Under the nose of a small pool robot, a replaceable piece must take the scrapes round the front wheel and guide the lower end of its steering fork. Measured from the pool floor under the robot's centre (x forward, z up), the body's underside lies at z 16.5, with two 2.9 mm tapping screws at x 104, y ±26. In its lower front edge the body has a recess 66.6 mm wide and up to z 27.8; its back wall is a cone of 180 mm radius that leans 23° and passes x 123.4 at z 10. The fork's 4 mm pin stands at x 87 and ends at z 14.8, with its shoulder at z 19. The wheel, 50 × 14 mm at x 116.5, swings 6° each way. On dry ground the pin pushes sideways with about 8 N. Yearly need: 30,000, for chlorinated water.

The piece is a thin plate with a curved front, so it is moulded in ABS. The plate is 2 mm thick and lies flat under the body. Ahead of the cone it rises as two aprons to z 27.5, one on each side of the wheel, and these continue the body's rounded front edge.

The opening for the wheel is 32.4 mm wide or more. The wheel's front edge swings out by (29.5 + 25) × sin 6° = 5.7 mm, which with half its width makes 12.7 mm, so it stays clear of the 16.2 mm on each side.

A boss 7.5 mm across at its top lengthens the pin's bearing to z 18.7, just under the fork's shoulder. The bore is 4.2 mm. Between the chamfers the pin bears over 2.9 mm, so 8 N gives 8/(4 × 2.9) = 0.7 MPa, which bare ABS carries without a bush. Two 3.2 mm holes take the screws.

CAD program (build123d, mm):

```python
"""Nose plate. Wear plate round the front wheel, with an apron on each side of the notch and the fork's lower bearing."""

import math
from functools import cache
from itertools import accumulate
from build123d import *

DRAFT = 1
THIN = 2
SEAM_Z, FLOOR_Z = 65, 16.5
PLAN = [(142.5, 0, 5, 13, 88, 77), (138, 34, 4.5, 12, 86, 76), (127, 60, 4, 11, 83, 76), (113.5, 81, 4.5, 9.5, 89, 79), (96.5, 97.5, 6, 7.5, 95, 84),
        (78, 106, 8, 6.5, 100.5, 90), (48.5, 115, 9.5, 6.5, 105.5, 96), (0, 120, 9.5, 6.5, 109, 100), (-49, 115.5, 9, 6.5, 105, 95), (-78, 108.5, 6, 5.5, 97, 87),
        (-99.5, 100.5, 3, 5, 88, 78), (-116.5, 82.5, 2.5, 4.5, 84, 75), (-125, 47, 2.5, 5.5, 87, 76), (-127.5, 0, 2.5, 6.5, 90, 78)]
FLOOR_ROUND = 4.5
FRONT_X = 116.5
NOTCH_W = 31
TRAIL = 29.5
KINGPIN_D = 4
KINGPIN_Z = (14.8, 58.3)
KINGPIN_L = 4.2
KINGPIN_X = FRONT_X - TRAIL
NOSE_PLATE_W, NOSE_PLATE_Z, NOSE_PLATE_X, NOSE_SCREWS = 66, 27.5, (80, 112), [(104, 26), (104, -26)]
NOSE_CONE = (123.6, 180, 23)  # x at z = 10, radius, lean
CLEAR = 3.2


def posts(spots, d, z0, z1, draft=DRAFT):
    """Round bosses or holes, d across at z0 and narrowing toward z1; a negative draft widens them."""
    r0, r1 = d / 2, d / 2 - abs(z1 - z0) * math.tan(math.radians(draft))
    planes = [Plane((x, y, z0), z_dir=(0, 0, z1 - z0)) for x, y in spots]
    return [Solid.make_cone(r0, r1, abs(z1 - z0), p) if draft else Solid.make_cylinder(r0, abs(z1 - z0), p) for p in planes]


def rod(d, start, end):
    way = Vector(end) - Vector(start)
    return Solid.make_cylinder(d / 2, way.length, Plane(start, z_dir=way))


def bore(d, mouth, floor, lead=0.5):
    """A hole with a lead-in chamfer."""
    way = Vector(floor) - Vector(mouth)
    return rod(d, mouth, floor) + Solid.make_cone(d / 2 + lead + 0.2, d / 2, lead + 0.2, Plane(Vector(mouth) - way.normalized() * 0.2, z_dir=way))


def slab(xs, ys, z0, z1, draft=0.0, r=0.0):
    """A block over the ranges xs and ys at z0, narrowing toward z1; a negative draft widens it."""
    grow = abs(z1 - z0) * math.tan(math.radians(max(-draft, 0)))
    if grow:
        z0, z1 = z1, z0
    face = Face.make_rect(abs(xs[1] - xs[0]) + 2 * grow, abs(ys[1] - ys[0]) + 2 * grow, Plane((sum(xs) / 2, sum(ys) / 2, z0), (1, 0, 0), (0, 0, z1 - z0)))
    return tapered(face.fillet_2d(r + grow, face.vertices()) if r else face, z1 - z0, abs(draft))


def tapered(face, high, draft=DRAFT):
    """A level outline run up or down, narrowing as it goes."""
    with BuildPart() as body:
        add(Solid.extrude(face, (0, 0, high)))
        if draft:
            walls = [f for f in body.faces() if abs(f.normal_at().Z) < 0.5]
            add(body.solid().draft(walls, Plane((0, 0, face.center().Z), z_dir=(0, 0, high)), draft), mode=Mode.REPLACE)
    return body.solid()


def span(width, middle=0.0):
    return middle - width / 2, middle + width / 2


ROWS = PLAN[7:] + [(x, -y, *rest) for x, y, *rest in PLAN[-2:0:-1]] + PLAN[:7]  # once round, from the left side
SPOTS = [Vector(x, y) for x, y, *_ in ROWS]
RUN = [0, *accumulate((b - a).length for a, b in zip(SPOTS, SPOTS[1:] + SPOTS[:1]))]


def ring(points):
    return Wire([Edge.make_spline(list(points), periodic=True, parameters=RUN)])


INWARD = [Vector(0, 0, 1).cross(ring(SPOTS).edge().tangent_at(p)) for p in SPOTS]


def sectors(points):
    """The closed spline through the points, as the four control points of each span."""
    curve = ring(points).edge()
    slopes = [curve.derivative_at(p, 1) for p in points]
    return [(a, a + da * (t1 - t0) / 3, b - db * (t1 - t0) / 3, b)
            for a, b, da, db, t0, t1 in zip(points, points[1:] + points[:1], slopes, slopes[1:] + slopes[:1], RUN, RUN[1:])]


def skinned(tracks, bands):
    """A body lofted once round through upright tracks of control points, flat at both ends; each band is a range of those points."""
    nets = list(zip(*(sectors(list(points)) for points in zip(*tracks))))
    patches = [Face.make_bezier_surface(net[i:j]) for net in nets for i, j in bands]
    caps = [Face(Wire([Edge.make_bezier(*net[k]) for net in nets])) for k in (0, -1)]
    return Solid(Shell(patches + caps)).fix()


@cache
def tray_wall(sink=0.0, floor=FLOOR_Z):
    """The wall bulges toward the seam and rounds into the floor."""
    tracks, reach, top = [], FLOOR_ROUND - sink * 0.8, SEAM_Z + 0.5 * bool(sink)
    for spot, inward, row in zip(SPOTS, INWARD, ROWS):
        def wall(z):
            t = (SEAM_Z - z) / (SEAM_Z - FLOOR_Z)
            return spot + inward * (sink * 1.03 + row[3] * (0.2 * t + 0.8 * t * t)) + Vector(0, 0, z)
        corner, above = wall(floor + sink), wall(floor + sink + reach)
        tracks.append([corner + inward * reach, corner, above, wall((above.Z + top) / 2) * 2 - (above + wall(top)) / 2, wall(top)])
    return skinned(tracks, [(0, 3), (2, 5)])


def nose_cone(sink):
    """The face behind the nose plate's aprons."""
    tip, r, lean = NOSE_CONE
    return posts([(tip - r, 0)], 2 * (r - sink / math.cos(math.radians(lean))), 10, 40, -lean)[0].rotate(Axis((tip - r, 0, 0), (0, 0, 1)), 180)


def kingpin_bore(mouth, floor):
    return bore(KINGPIN_D + 0.2, (KINGPIN_X, 0, mouth), (KINGPIN_X, 0, floor))


low = FLOOR_Z - THIN
with BuildPart() as plate:
    add(tray_wall(0, low))
    add(slab((NOSE_PLATE_X[0], 160), span(NOSE_PLATE_W), NOSE_PLATE_Z, low - 1, DRAFT), mode=Mode.INTERSECT)
    add(nose_cone(0) & slab((60, 160), span(100), FLOOR_Z, 40), mode=Mode.SUBTRACT)
    add(slab((KINGPIN_X + 4.5, 170), span(NOTCH_W + 1.4), 30, low - 1, -DRAFT), mode=Mode.SUBTRACT)
    top = KINGPIN_Z[0] + KINGPIN_L - 0.3
    add(posts([(KINGPIN_X, 0)], 7.5, top, FLOOR_Z, -DRAFT))
    add([kingpin_bore(top, low), *posts(NOSE_SCREWS, CLEAR, low, FLOOR_Z, 0)], mode=Mode.SUBTRACT)

result = plate.part
```
